A cast lid closes the encoder room of a servo motor, and the joint has to keep out dust and splashes. Dealers open it now and then. The gasket should stay on the lid.

The lid has a pocket, 1 mm deep. In the first quarter its corners, from the centre, are (48.4, 21.4), (39.4, 21.4), (39.4, 29.4), (30.5, 38.3), (30.9, 42.8), (26.1, 42.8) and (26.1, 48.4), with radii 1, 5.5, 2, 4, 1, 2.6 and 1. The other quarters mirror it. Four M3 screws hold the lid, one in each quarter at (28.7, 45.4), just outside the pocket. Metal round the pocket meets the motor's flat end face, so the gap is always 1 mm.

The room's opening lies about 1.5 to 3 mm inside the pocket's edge. Four lips on the lid, 20 long, stand in the pocket with their outer faces 45.0 from the centre. The air inside may get hot. 5,000 a year.

The gap is fixed at 1 mm by metal, so the gasket must be soft enough to close without bending the lid. I use closed-cell silicone foam, 1.5 mm thick, which is squeezed by a third. Silicone stands the heat, and closed cells don't soak up water. An adhesive back keeps it on the lid.

It is cut on a steel-rule die, which is cheap at 5,000 a year. The outline follows the pocket with 0.1 mm of play.

The opening is a plain octagon, 90.2 across, with 26 mm sides that pass the lips by 0.1. In the corners the foam runs on over the room, which does no harm and makes the gasket easier to handle than a thin frame.

Beside the lips about 3 mm of foam seals. Round the screws it is less than 2, and that is where a leak would start.

The part in FreeCAD (millimetres):

```python
"""Cover gasket. As cut from closed-cell silicone foam; it is stuck into the cover's pocket."""

import math

import FreeCAD as App
import Part
from FreeCAD import Vector

LIP_PLAY = 0.3
GASKET_T = 1.5
GASKET_PLAY = 0.1
ROOM = [(45.3, 19, 3), (37.2, 19, 3), (37.2, 28.8, 3), (28, 38, 2), (27.4, 42.4, 3), (23.4, 42.4, 0.8), (23.4, 45.3, 2)]  # a quarter of the encoder's room


def four(x, y):
    return [(x, y), (-x, y), (-x, -y), (x, -y)]


def all_quarters(corners):
    """An outline, anticlockwise, from its corners (x, y, radius) in the first quarter."""
    return [(x * u, y * v, r) for u, v in four(1, 1) for x, y, r in corners[::u * v]]


def with_directions(corners):
    """Each corner (x, y, radius) with the unit vectors of the sides into it and out of it."""
    points = [Vector(x, y, 0) for x, y, r in corners]
    sides = [(after - point).normalize() for point, after in zip(points, points[1:] + points[:1])]
    return list(zip(corners, sides[-1:] + sides[:-1], sides))


def inset(corners, depth):
    """The same outline, lying further in."""
    moved = []
    for (x, y, r), a, b in with_directions(corners):
        shift = Vector(0, 0, depth).cross(a + b) * (1 / (1 + a.dot(b)))
        moved.append((x + shift.x, y + shift.y, r - depth if a.cross(b).z > 0 else r + depth))
    return moved


def rounded_polygon(corners):
    """A face from corners (x, y, radius)."""
    arcs = []
    for (x, y, radius), a, b in with_directions(corners):
        corner = Vector(x, y, 0)
        half_turn = a.getAngle(b) / 2
        setback = radius * math.tan(half_turn)
        middle = corner + (b - a).normalize() * (radius / math.cos(half_turn) - radius)
        arcs.append((corner - a * setback, middle, corner + b * setback))
    edges = []
    for before, arc in zip(arcs[-1:] + arcs[:-1], arcs):
        edges.append(Part.LineSegment(before[2], arc[0]).toShape())
        edges.append(Part.Arc(*arc).toShape())
    return Part.Face(Part.Wire(edges))


LIP_AT = ROOM[0][0] - LIP_PLAY
COVER_POCKET = all_quarters([(48.4, 21.4, 1), (39.4, 21.4, 5.5), (39.4, 29.4, 2), (30.5, 38.3, 4), (30.9, 42.8, 1), (26.1, 42.8, 2.6), (26.1, 48.4, 1)])  # inboard of the screws
GASKET_OUTLINE = inset(COVER_POCKET, GASKET_PLAY)
GASKET_OPENING = all_quarters([(LIP_AT + GASKET_PLAY, 13, 4), (13, LIP_AT + GASKET_PLAY, 4)])

gasket = rounded_polygon(GASKET_OUTLINE).extrude(Vector(0, 0, GASKET_T))
gasket = gasket.cut(rounded_polygon(GASKET_OPENING).extrude(Vector(0, 0, GASKET_T)))

result = gasket
Part.show(result)
```
